- Upright plate in which a weeding robot's depth lever is locked.
- Datum: the lever's pivot; p forward, q up.
- Pivot shaft: Ø12, passes through without touching.
- Cross beam: its rear face is at p = 24 and its top at q = −12; the plate stands on both, reaching down to q = −40.
- Cover plate above: underside at q = 174, with metal only at p = −25 to −14 and 140 to 155. It must be joined there to close the frame.
- Lever: lies on the left face. Its M8 stud moves on a 115 mm radius, from 1° behind upright to 25° ahead.
- Lock: from the right, a round nose, Ø10.4 and 2.8 long, at 0 to 24° in steps of 3°.
- Up to 760 N along the arc; vibration, wet soil.
- 100 a year.

All the work lies in the plate's plane, so it stays flat: 3 mm S235, laser cut, welded into the hitch and zinc plated with it. The thickness just exceeds the 2.8 mm nose, whose shoulder can then pull up against the face.

The stud runs in an arc slot 8.2 mm wide. Nine 10.6 mm circles are cut along it. They stand only 6 mm apart and overlap, leaving a throat of 8.7 mm between neighbours. The 10.4 mm nose cannot pass that, so the 760 N rests on steel edges and not on friction. The slot's ends stop the lever's travel.

At the top the plate spreads into two ears that reach under the cover plate's ends. Without them its top edge would stand in the cover's opening, with hardly anything to weld to. The ears deepen towards their roots, to 16 mm behind and 25 mm in front.

CAD program (CadQuery, mm):

```python
"""Lever post. The right post, with the notched arc slot in which the depth lever is locked. Its two ears carry the gate."""

import math
import cadquery as cq

LIFT = 25
PIVOT_HOLE = 12.2
BEAM_P = 24
BEAM_TOP = -12
POST_T = 3
POST_TOP = 174
POST_FOOT = -40
POST_REAR = -16
POST_FRONT = 110
POST_EARS = (6, 16, 25)  # the lever post's top reaches under both ends of the gate, which is welded on there: depth at the tips, at the rear root and at the front root
GATE_P = (-25, 155)
NOTCHES = range(0, LIFT, 3)
NOTCH_D = 10.6
LEVER_BACK = -1
LEVER_CLAMP = 115
CLAMP_SLEEVE = (14, 8.2, 30)


def polar(radius, degrees, about=(0, 0)):
    return about[0] + radius * math.cos(math.radians(degrees)), about[1] + radius * math.sin(math.radians(degrees))


def plate(radius, *corners):
    """A polygonal plate with round corners; a corner's third number is a radius of its own."""
    body = cq.Workplane("XY").polyline([c[:2] for c in corners]).close().extrude(POST_T)
    for c in corners:
        r = c[2] if len(c) > 2 else radius
        if r > 0:
            body = body.edges(cq.selectors.NearestToPointSelector((c[0], c[1], POST_T / 2))).fillet(r)
    return body


def post_foot():
    """The corners with which a post sits on the beam."""
    return [(POST_REAR, POST_FOOT, 12), (BEAM_P, POST_FOOT, 0), (BEAM_P, BEAM_TOP, 0)]


(rear, front), (tip, rear_root, front_root) = GATE_P, (POST_TOP - depth for depth in POST_EARS)
post = plate(6, *post_foot(), (POST_FRONT, BEAM_TOP), (POST_FRONT, front_root), (front, tip, 3), (front, POST_TOP, 0),
             (rear, POST_TOP, 0), (rear, tip, 3), (POST_REAR, rear_root))

slot_r = CLAMP_SLEEVE[1] / 2
low, high = 90 - LIFT, 90 - LEVER_BACK
middle = (low + high) / 2
slot = (
    cq.Workplane("XY")
    .moveTo(*polar(LEVER_CLAMP + slot_r, low))
    .threePointArc(polar(LEVER_CLAMP + slot_r, middle), polar(LEVER_CLAMP + slot_r, high))
    .threePointArc(polar(slot_r, high + 90, polar(LEVER_CLAMP, high)), polar(LEVER_CLAMP - slot_r, high))
    .threePointArc(polar(LEVER_CLAMP - slot_r, middle), polar(LEVER_CLAMP - slot_r, low))
    .threePointArc(polar(slot_r, low - 90, polar(LEVER_CLAMP, low)), polar(LEVER_CLAMP + slot_r, low))
    .close()
    .extrude(POST_T)
)

post = (
    post.cut(slot)
    .faces(">Z").workplane(origin=(0, 0, 0))
    .pushPoints([polar(LEVER_CLAMP, 90 - degrees) for degrees in NOTCHES])
    .hole(NOTCH_D)
    .pushPoints([(0, 0)])
    .hole(PIVOT_HOLE + 0.2)
)

result = post
```
